Below the table of an inspection machine, one camera looks up at the parts. This part hangs vertically and guides that camera's carriage, about 1 kg with its lens, over 150 mm of hand-set height. All positions are from the axis of its M10 adjusting screw. The carriage, 40 mm long, runs on a 60 degree dovetail whose neck is 30 mm wide and 11 mm in front of the axis, and whose tip is at 21 mm. The screw's nut is 16 mm wide and reaches 8.3 mm behind the axis; a 16 mm collar takes the first 4 mm at the handwheel end. A stop nut, 18.5 mm over its corners, turns with the screw between 180 and 191.4 mm from that end. At each end a plate is held by two M5 screws, 16 mm to either side and 6 mm behind the axis. The setter reads the height in 5 mm steps. Forty are made a year.

Collar, travel and carriage add up to 4 + 150 + 40 = 194 mm. A length of 215 mm keeps the carriage fully on the way at its far end and clear of the mounting plate.

I mill it from 6061-T6 flat bar and hard-anodise it against wear. The dovetail's flanks and the screw's channel come from one setting, which keeps them parallel over the long travel. The channel only clears the screw; the plate at the handwheel end holds it, and its 5.5 mm holes let it shift 0.25 mm each way on the M5 screws. Tighten that plate with the carriage wound up to it, so that the nut centres the screw and it does not bind.

The section is 45 x 38 mm. The channel is 20 mm wide and reaches 10 mm behind the axis, which leaves the nut 2 mm on each side and 1.7 mm behind. The stop nut's corners set the width: they turn with about 0.75 mm to spare. A 7 mm back wall remains to join the two sides. Each side is 12.5 mm thick behind the dovetail and 5 mm at its neck. The M5 holes in both ends sit near the middle of the thick part, with at least 3.5 mm of metal around the thread.

Thirty-one ticks beside the channel mark the 150 mm of travel.

The part in CadQuery (millimetres):

```python
"""Short post. The adjusting screw's axis is x = 0, y = 15, and y grows toward the carriage. z = 0 is the handwheel end, which hangs lowest."""

import math
import cadquery as cq

PITCH = {3: 0.5, 4: 0.7, 5: 0.8, 6: 1, 8: 1.25, 10: 1.5, 12: 1.75, 16: 2}
WAY_W, WAY_BACK, WAY_TIP, WAY_NECK, WAY_LEAN, SCREW_Y, WAY_CHANNEL = 45, 26, 36, 15, 30, 15, 20
POST_BAR = 38
TICK_PITCH = 5
TICK = (1, 0.3)
TICK_ENDS = (17, 14)
PORT = (16, 9)
COLLAR = 4
HEIGHT_TRAVEL = 150
POSTS = {"Long": 490, "Middle": 300, "Short": 215}


def sin(angle):
    return math.sin(math.radians(angle))


def cos(angle):
    return math.cos(math.radians(angle))


def tap(body, plane, points, size, depth):
    """Blind tapped holes, drilled three pitches deeper than their thread."""
    drill = round(size - PITCH[size] + 0.01, 1)
    return (
        body.copyWorkplane(cq.Workplane(plane))
        .pushPoints(points)
        .cboreHole(drill, size, depth, depth + 3 * PITCH[size])
    )


PORTS = [(s * PORT[0], PORT[1]) for s in (-1, 1)]


def both_sides(half):
    return [*half, *[(-x, y) for x, y in reversed(half)]]


def flank_x(y, off=0):
    """The half width of the 60 degree dovetail at y, so far off its flank."""
    return WAY_NECK + ((y - WAY_BACK) * sin(WAY_LEAN) + off) / cos(WAY_LEAN)


def slideway(length, bar, travel):
    """A dovetail way with its handwheel end on z = 0; the carriage's end is read against its ticks."""
    head = flank_x(WAY_TIP - 1)
    outline = both_sides([
        (WAY_W / 2, WAY_TIP - bar),
        (WAY_W / 2, WAY_BACK),
        (WAY_NECK, WAY_BACK),
        (head, WAY_TIP - 1),
        (head, WAY_TIP),
        (WAY_CHANNEL / 2, WAY_TIP),
        (WAY_CHANNEL / 2, SCREW_Y - WAY_CHANNEL / 2),
    ])
    way = cq.Workplane("XY").polyline(outline).close().extrude(-length)
    for i, end in enumerate(TICK_ENDS):
        ticks = (
            cq.Workplane("XZ", origin=(0, WAY_TIP, 0))
            .pushPoints([(WAY_CHANNEL / 2, -COLLAR - k * TICK_PITCH) for k in range(i, travel // TICK_PITCH + 1, 2)])
            .slot2D(2 * (end - WAY_CHANNEL / 2) + TICK[0], TICK[0])
            .extrude(TICK[1])
        )
        way = way.cut(ticks)
    return tap(way, cq.Plane.XY(), PORTS, 5, 14)


length = POSTS["Short"]

bar = slideway(length, POST_BAR, HEIGHT_TRAVEL)
bar = tap(bar, cq.Plane((0, 0, -length), (-1, 0, 0), (0, 0, -1)), PORTS, 5, 14)

result = bar
```
